At each corner of a robot's body one bracket holds the end of a plastic cover and the edge of a removable side panel; there are four corners, so 200 brackets a year. With x from the robot's centreline, y from the seam toward the panel and z from the bracket's mid-height, it mounts on a frame plate at x 209 with M5 threads at y −16, z ±18, and the cover's M5 bosses end on the seam plane at x 274, z ±40, moving up to 0.5 mm sideways with temperature. The panel seats at x 286, held either by an M5 screw at y 13, z 0 or by a latch cam gripping behind that seat at y 16 to 29, and safety hooks 15 wide, centred on y 21, must pass just above it at z 39.5 and just below it at z −39.

Three mounting faces in two directions make a Z, so I fold it from 2.5 mm DC01 with two bends. It is symmetrical about its mid-height, so one piece turned over serves all four corners.

The inner leg takes two screws into the frame. The web lies on the seam and spans out to the panel. Its holes for the cover are 6.6 for M5 screws, which gives 0.8 mm each way against the 0.5 that the cover moves. Their edge is 3.7 mm from the bend, so they are drilled after folding.

The outer flange runs to y 30, enough for the cam. The bracket is 110 high to hold both bosses, but from y 11 on the flange is cut back to ±38. The hooks then clear it by 1.5 above and 1 below, and catch on it when a loose panel moves. A 6.4 hole takes a pressed-in M5 nut where a screw is used.

CAD program (FreeCAD, mm):

```python
"""Cover bracket. Drawn for the front left seam, about its own middle height."""

import FreeCAD as App
import Part
from FreeCAD import Vector

HALF = 295  # side panels, from the middle
SEAM_F, SEAM_R = -168, 254  # where the covers meet the side panels
PANEL_T = 2
PANEL_SCREWS_Y = (SEAM_F + 13, SEAM_R - 13)
CUP_H = 7
CLEAR = {3: 3.4, 4: 4.5, 5: 5.5, 6: 6.6, 8: 9, 10: 11}  # ISO 273 medium
CLINCH_HOLE = {3: 4.2, 5: 6.4, 6: 8.75}
INNER, PLATE_T = 204, 5  # inner face and thickness of the side plates
OUTER = INNER + PLATE_T
WING_T, WING_H, WING_IN, WING_OUT, WING_PITCH = 2.5, 110, 26, 30, 36  # cover brackets
WING_X = HALF - PANEL_T - CUP_H
WING_STEP = (11, 38)  # from this y on the bracket's flange reaches only so far up and down
WING_SCREW_Y = 16
BOSS_X = 274
BOSS_PITCH = 80

X, Y, Z = Vector(1, 0, 0), Vector(0, 1, 0), Vector(0, 0, 1)
BEND_IN, BEND_OUT = WING_T, 2 * WING_T  # bend radii


def line(x0, y0, x1, y1):
    """A straight edge of the section, at the bracket's lower end."""
    return Part.LineSegment(Vector(x0, y0, -WING_H / 2), Vector(x1, y1, -WING_H / 2)).toShape()


# the section of the folded sheet, with both bends about their own centres
ax, ay = OUTER + BEND_OUT, WING_T - BEND_OUT
bx, by = WING_X - BEND_OUT, BEND_OUT
a = Vector(ax, ay, -WING_H / 2)
b = Vector(bx, by, -WING_H / 2)
section = Part.Wire([
    line(OUTER + WING_T, -WING_IN, OUTER + WING_T, ay),
    Part.makeCircle(BEND_IN, a, Z, 90, 180),
    line(ax, 0, bx, 0),
    Part.makeCircle(BEND_OUT, b, Z, 270, 360),
    line(WING_X, by, WING_X, WING_OUT),
    line(WING_X, WING_OUT, WING_X - WING_T, WING_OUT),
    line(WING_X - WING_T, WING_OUT, WING_X - WING_T, by),
    Part.makeCircle(BEND_IN, b, Z, 270, 360),
    line(bx, WING_T, ax, WING_T),
    Part.makeCircle(BEND_OUT, a, Z, 90, 180),
    line(OUTER, ay, OUTER, -WING_IN),
    line(OUTER, -WING_IN, OUTER + WING_T, -WING_IN),
])
wing = Part.Face(section).extrude(Vector(0, 0, WING_H))

cuts = []
for s in (-1, 1):
    cuts.append(Part.makeCylinder(CLEAR[5] / 2, WING_T, Vector(OUTER, -WING_SCREW_Y, s * WING_PITCH / 2), X))

cuts.append(Part.makeCylinder(CLINCH_HOLE[5] / 2, WING_T, Vector(WING_X - WING_T, PANEL_SCREWS_Y[0] - SEAM_F, 0), X))
step = Part.makeBox(WING_T, WING_OUT, WING_H / 2, Vector(WING_X - WING_T, *WING_STEP))
corner = [e for e in step.Edges
          if abs(e.CenterOfMass.y - WING_STEP[0]) < 0.01 and abs(e.CenterOfMass.z - WING_STEP[1]) < 0.01]
step = step.makeFillet(1, corner)
cuts += [step, step.mirror(Vector(0, 0, 0), Z)]

for s in (-1, 1):
    # room for the cover to grow with heat
    cuts.append(Part.makeCylinder(CLEAR[6] / 2, WING_T, Vector(BOSS_X, 0, s * BOSS_PITCH / 2), Y))

wing = wing.cut(cuts).removeSplitter()

result = wing
Part.show(result)
```
